In a claw crane, a clear panel 4 mm thick and 315 mm high stands beside the prize drop to keep toys from rolling in. We need the piece that holds one side of its foot to the prize floor, which is 1.5 mm steel sheet. Measured from the edge of the drop, the panel's toy side is 6 mm away; beyond that the floor is free, and toys lie on it. The panel has two 5 mm holes for M4 screws, 140 mm apart and 17 mm above the floor. A toy snagged on the panel's top edge can pull it toward the drop with 25 N. The machine stands indoors, and 400 pieces are needed a year.

The panel acts as a 315 mm lever, so the piece has to resist bending along its foot. I use an angle of 2 mm DC01 steel, laser cut and bent once, then welded to the floor and powder coated with it.

It is 180 mm long, which takes both screws with 20 mm beyond each. If it carries the whole pull, the bend sees 25 x 315 = 7,875 N mm. Its section modulus is 180 x 2² / 6 = 120 mm³, so the stress is 66 MPa, which DC01 bears.

The upright leg is 28 mm high and has 4.5 mm holes at 17 mm, clear of the bend, so that a nut sits flat. The 20 mm foot points away from the drop, as only 6 mm of floor is left on the other side. Toys lie over it, and it raises them by just 2 mm.

The part in build123d (millimetres):

```python
"""Guard angle. Its foot lies under the toys. y = 0 is the panel's toy side, 6 mm from the edge of the drop, and +y leads away from the drop; z = 0 is the floor's top."""

from build123d import *

PLATE = 2
CLEAR = {2: 2.4, 3: 3.4, 4: 4.5, 5: 5.5, 6: 6.6, 8: 9}  # clearance holes
GUARD_ANGLE_L, GUARD_SCREW_PITCH, GUARD_SCREW_Z = 180, 140, 17
CUT = Mode.SUBTRACT


def X(x):
    """Sketch plane (y, z) that extrudes toward +x."""
    return Plane.YZ.offset(x)


def Y(y):
    """Sketch plane (x, z) that extrudes toward the front, -y."""
    return Plane.XZ.offset(-y)


def both(points):
    """The points, and their mirror images on the left."""
    return [(side * u, v) for side in (-1, 1) for u, v in points]


def outline(points):
    """A face through corners (u, v) or (u, v, radius)."""
    if sum(a[0] * b[1] - a[1] * b[0] for a, b in zip(points, points[1:] + points[:1])) < 0:
        points = points[::-1]
    with BuildSketch(mode=Mode.PRIVATE) as sketch:
        Polygon(*[p[:2] for p in points], align=None)
        for u, v, *radius in points:
            if radius and radius[0]:
                fillet(sketch.vertices().sort_by_distance((u, v, 0))[0], radius[0])
    return sketch.sketch


def rounds(diameter, points=((0, 0),), bore=0):
    with BuildSketch(mode=Mode.PRIVATE) as sketch, Locations(*points):
        Circle(diameter / 2)
        if bore:
            Circle(bore / 2, mode=CUT)
    return sketch.sketch


def folded(path, thickness):
    """Section of folded sheet that lies to the left of the path. Inside radius: one thickness, or a corner's third number."""
    ways = [(Vector(b[:2]) - Vector(a[:2])).normalized() for a, b in zip(path, path[1:])]
    near, far = [], []
    for point, before, after in zip(path, ways[:1] + ways, ways + ways[-1:]):
        turn, inside = before.cross(after).Z, point[2] if len(point) > 2 else thickness
        left = Vector(0, 0, 1).cross(before + after) * (thickness / (1 + before.dot(after)))
        radii = (0, 0) if abs(turn) < 1e-9 else (inside + thickness, inside) if turn > 0 else (inside, inside + thickness)
        near.append((*point[:2], radii[0]))
        far.append((point[0] + left.X, point[1] + left.Y, radii[1]))
    return outline(near + far[::-1])


with BuildPart() as angle:
    extrude(X(-GUARD_ANGLE_L / 2) * folded([(0, 28), (0, 0), (20, 0)], PLATE), GUARD_ANGLE_L)
    extrude(Y(PLATE) * rounds(CLEAR[4], both([(GUARD_SCREW_PITCH / 2, GUARD_SCREW_Z)])), PLATE, mode=CUT)

result = angle.part
```
